This member lies across the base pan of a floor-standing drying oven, over a pair of castors. Take the datum at the middle of its place on the pan's floor: x across the oven, y toward the oven's middle, z up.

- Pan rims, which carry the side walls: inner faces at x = ±396.8, tops at z = 28, inside bend radius 2.
- Castors under the pan at x = ±350. Each has four M8 bolts, 61.5 apart in x and 51.5 in y. They screw into a tapped plate 84 x 80 x 8, its 84 along x, that lies on your part.
- Three lengthwise channels, 60 wide and 30 high, butt against it at y = 45, x = 0 and ±285. They bring in the liner's load, an estimated 1000 N with full shelves.

On an uneven floor two diagonal castors carry the whole 280 kg, 1400 N each. The hot liner's underside is at z = 94.5, with wool below it. We need 1200 a year.

The part has to spread 1400 N from a castor into the rims and bridge the 700 mm between two castors. I make it a channel of 2 mm DC01, laser-cut and bent, open upward, and powder-coat it after welding.

The flat web lies between pan and tapped plate, so the M8 bolts clamp solid metal through 9 mm holes. At 90 wide it has 86 between its legs, and the 80 wide plate keeps 1 mm to each inside bend.

The legs are 40 high. Their ends meet the rims and can be welded to them from z = 6 to 28. Even with the liner's whole 1000 N at the middle of one channel, the stress is 1000 x 700 / 4 / 1720 mm³ = 102 MPa, below the 140 MPa or so where DC01 can start to yield.

At each end the lowest 6 mm is cut back by 3 mm, so the web doesn't ride up on the pan's 2 mm bend radius.

The part in build123d (millimetres):

```python
"""Cross channel. Its legs are welded to the pan's rim and carry the walls; its web is coped for the pan's bends."""

import math
from build123d import *

RIGHT = (1, 0, 0)
LEFT = (-1, 0, 0)
BACK = (0, 1, 0)
FRONT = (0, -1, 0)
UP = (0, 0, 1)
ABOVE = (Align.CENTER, Align.CENTER, Align.MIN)
SIDES = (1, -1)
WIDTH, DEPTH = 800, 850
BASE_Z = 100
SKIN = 1.2
CORNER_GAP = 0.2
CLEAR = {3: 3.4, 4: 4.5, 5: 5.5, 6: 6.6, 8: 9}  # ISO 273, medium
BASE_T = 2
PAN_W = WIDTH - 2 * SKIN
CHANNEL_W, CHANNEL_H, CHANNEL_T, CHANNEL_COPE = 90, 40, 2, 6  # base frame
CHANNEL_L = PAN_W - 2 * BASE_T
CASTOR_X, CASTOR_INSET = 350, 60
CASTOR_PLATE = (77, 67, 3)
CASTOR_HOLES = (61.5, 51.5)


def polar(r, angle):
    return Vector(r, 0).rotate(Axis.Z, angle)


def grid(seat, dx, dy, nx, ny, z=0):
    return [seat * Pos((i - (nx - 1) / 2) * dx, (j - (ny - 1) / 2) * dy, z) for i in range(nx) for j in range(ny)]


def behind(places, depth):
    """The places turned over on the far side of the work; here those of the castors' bolts, which come from below."""
    return [p * Pos(0, 0, -depth) * Rot(180, 0, 0) for p in places]


CASTORS = [Pos(s * CASTOR_X, y, BASE_Z) for y in (CASTOR_INSET, DEPTH - CASTOR_INSET) for s in SIDES]
CASTOR_BOLTS = behind([p for c in CASTORS for p in grid(c, *CASTOR_HOLES, 2, 2)], CASTOR_PLATE[2])
CROSS_CHANNELS = [Pos(0, y, BASE_Z + BASE_T) for y in (CASTOR_INSET, DEPTH - CASTOR_INSET)]


def drill(seat, places, d, reach=16):
    """Holes in the piece that sits at seat, one under each fastener."""
    with Locations(*[seat.inverse() * p for p in places]):
        Cylinder(d / 2, 2 * reach, mode=Mode.SUBTRACT)


def strip(start, heading, steps, t):
    """The section of a bent strip along its middle line: a step is a straight length, or (angle to the left, inside radius)."""
    at, edges = Vector(start), []
    edges.append(Edge.make_line(at + polar(t / 2, heading + 90), at - polar(t / 2, heading + 90)))
    for step in steps:
        if isinstance(step, tuple):
            angle, r = step
            spoke = heading - math.copysign(90, angle)
            centre = at - polar(r + t / 2, spoke)
            edges += [Edge.make_three_point_arc(*[centre + polar(q, spoke + angle * k / 2) for k in range(3)]) for q in (r, r + t)]
            at, heading = centre + polar(r + t / 2, spoke + angle), heading + angle
        else:
            edges += [Edge.make_line(p, p + polar(step, heading)) for p in (at + polar(s * t / 2, heading + 90) for s in SIDES)]
            at += polar(step, heading)
    edges.append(Edge.make_line(at + polar(t / 2, heading + 90), at - polar(t / 2, heading + 90)))
    return Face(Wire.combine(edges, 1e-5)[0])


def pan(w, h, t, right=0, top=0, left=0, bottom=0, inset=0):
    """A sheet w x h overall on z = 0, with flanges of those heights bent up at radius t; top and bottom stop inset short of the ends.
    Four flanges close their corners over round reliefs."""
    x0, x1, y0, y1 = -w / 2 + 2 * t * bool(left), w / 2 - 2 * t * bool(right), -h / 2 + 2 * t * bool(bottom), h / 2 - 2 * t * bool(top)
    x, y, across, deep = (x0 + x1) / 2, (y0 + y1) / 2, x1 - x0, y1 - y0
    relief, reach = (t / 2, t - CORNER_GAP) if right and top and left and bottom else (0, 0)
    with BuildPart() as sheet:
        with Locations((x, y)):
            Box(across, deep, t, align=ABOVE)
        if relief:
            with GridLocations(across, deep, 2, 2):
                Hole(relief)
        for high, root, out, length in ((right, (x1, y), RIGHT, deep), (top, (x, y1), BACK, across - 2 * inset),
                                        (left, (x0, y), LEFT, deep), (bottom, (x, y0), FRONT, across - 2 * inset)):
            if high:
                side = Plane(root, out, Vector(out).cross(Vector(UP)))
                extrude(side * strip((0, t / 2), 0, [(90, t)], t), length / 2 - relief, both=True)
                extrude(side * strip((1.5 * t, 2 * t), 90, [high - 2 * t], t), length / 2 + reach, both=True)
    return sheet.part


with BuildPart() as channel:
    add(pan(CHANNEL_L, CHANNEL_W, CHANNEL_T, top=CHANNEL_H, bottom=CHANNEL_H))
    with GridLocations(CHANNEL_L, 0, 2, 1):
        Box(CHANNEL_COPE, CHANNEL_W, CHANNEL_COPE, align=ABOVE, mode=Mode.SUBTRACT)
    drill(CROSS_CHANNELS[0], CASTOR_BOLTS, CLEAR[8])

result = channel.part
```
